- What it does: closes the back of a drone's round camera capsule and carries it on the roll motor.
- All positions from the roll axis, x sideways, z up.
- Capsule: 68 mm across, open at the back, with four screw lugs at (±20, ±20). It must come off without disturbing the camera.
- Behind: the motor's face, 28 mm across, four M2 threads on a 12 mm circle at 45 degrees.
- In front: the camera's fork, clamped to the motor through this piece by the same four screws.
- Two 2 mm stop pins, fixed in the fork at (±20, 0), pass through to the rear.
- A 5 mm cable sleeve passes through the middle.
- Load: about 2 N of air drag on the capsule. It turns 48 degrees each way, close to the housing.
- 200 a year.

The piece is clamped flat between fork and motor, so it must be flat and of even thickness. Sheet has that already: 1 mm 5052, laser-cut and painted black.

The capsule's lugs lie 28 mm from the axis and the motor supports the disc out to 14 mm. Drag bends it there with 2 N x 14 mm = 28 N mm. Round an 88 mm circumference, 1 mm thick, that is 2 MPa, so nothing thicker is needed.

The disc is 67 mm across, half a millimetre inside the capsule's edge all round. It can't stand proud and rub on the housing when a screw sits to one side. The ten screw and pin holes are all 2.4 mm, which clears the M2 screws, the capsule's screws and the pins. The pins belong to the fork, and the disc shouldn't take their knocks. The middle hole is 5.2 mm, loose on the sleeve, which finds its centre in the motor's shaft.

CAD program (CadQuery, mm):

```python
"""Capsule disc, drawn lying flat: z = 0 is its front, against capsule and fork; x is sideways and y points down."""

import math
import cadquery as cq

CAPSULE_R = 34
CAPSULE_BACK = 32
CAPSULE_LUGS = [(x, z) for x in (-20, 20) for z in (-20, 20)]
GIMBAL_HOLES = [(6 * math.cos(math.radians(a)), 6 * math.sin(math.radians(a))) for a in (45, 135, 225, 315)]  # M2 on a 12 mm circle
CABLE_WAY = 5.2
ROLL_FACE = 33
ROLL_PIN_R = 20
ROLL_PINS = [(-ROLL_PIN_R, 0), (ROLL_PIN_R, 0)]

result = (
    cq.Workplane("XY")
    .circle(CAPSULE_R - 0.5)
    .pushPoints(GIMBAL_HOLES + CAPSULE_LUGS + ROLL_PINS)
    .circle(2.4 / 2)
    .pushPoints([(0, 0)])
    .circle(CABLE_WAY / 2)
    .extrude(ROLL_FACE - CAPSULE_BACK)
)
```
